The operator of a wire bonder steers the work table with a mouse on a pantograph. This arm joins the mouse to the linkage.

All positions lie on one line from the elbow axis:
- Elbow at 0 and wrist at 21 mm: each a 686 ball bearing, 6 x 13 x 5 mm, held by its outer ring.
- Mouse at 126 mm: a vertical stem of 9.96 mm diameter. It turns in the arm, and lifts out upward with the mouse.
- The stem may turn 45° either way, to save its cable. From 1 mm above the arm the stem is 14 mm thick, and a flat on this part meets a 2 mm spring pin 7.5 mm from the stem's axis, on the elbow's side.
- Other links run 1 mm below.
- The hand pushes sideways with up to 1 N. Its weight rests on the mouse's own pad.
- Hand movement is reduced 6:1, without noticeable play.
- Dry indoor use; 200 are needed yearly.

The ratio lies in this part: 126 / 21 = 6. I laser-cut the arm from 5 mm mild steel, then drill and ream its eyes in one jig, so that the cutting beam's scatter doesn't enter the ratio.

- **Bearing eyes:** 12.99 mm for 13 mm rings, a light press. The plate is as thick as the bearings are wide.
- **Stem hole:** 10 mm, so the stem has 0.04 mm of play and lifts out freely. At the table that is 0.04 / 6 = 0.007 mm.
- **Stop pin's hole:** 2 mm, at 118.5 mm. It leaves 7.5 - 5 - 1 = 1.5 mm of steel beside the stem hole.
- **Outline:** a 14 mm band, with 3 mm rims round the eyes and the stem hole.

The arm bends most at the wrist, by 1 N x 105 mm = 105 N mm. The 14 x 5 mm band beside it has a section modulus of 163 mm³, so the stress is about 105 / 163 = 0.6 MPa. The plating is zinc. It goes on before the eyes and the stem hole are drilled and reamed: 0.008 mm on each wall would narrow a finished eye by 0.016 mm, to 12.974 mm, and the press would pinch the bearing. The bare bores get a film of oil, which is enough in a dry room.

CAD program (build123d, mm):

```python
"""Mouse link."""

from build123d import *

ADD = Mode.ADD
CUT = Mode.SUBTRACT
SMALL_PIN = 2
MOUSE_RATIO = 6
LINK_L = 126
LINK_T = 5
LINK_SHORT = LINK_L / MOUSE_RATIO
LINK_EYE = 12.99
SWIVEL_PIN = 7.5
length = LINK_L
holes = [(0, LINK_EYE), (LINK_SHORT, LINK_EYE), (LINK_L - SWIVEL_PIN, SMALL_PIN), (LINK_L, 10)]

with BuildPart() as link:
    with BuildSketch():
        with Locations((length / 2, 0)):
            SlotCenterToCenter(length, 14)
        for rim, mode in ((3, ADD), (0, CUT)):
            for x, d in holes:
                with Locations((x, 0)):
                    Circle(d / 2 + rim, mode=mode)
    extrude(amount=LINK_T)

result = link.part
```
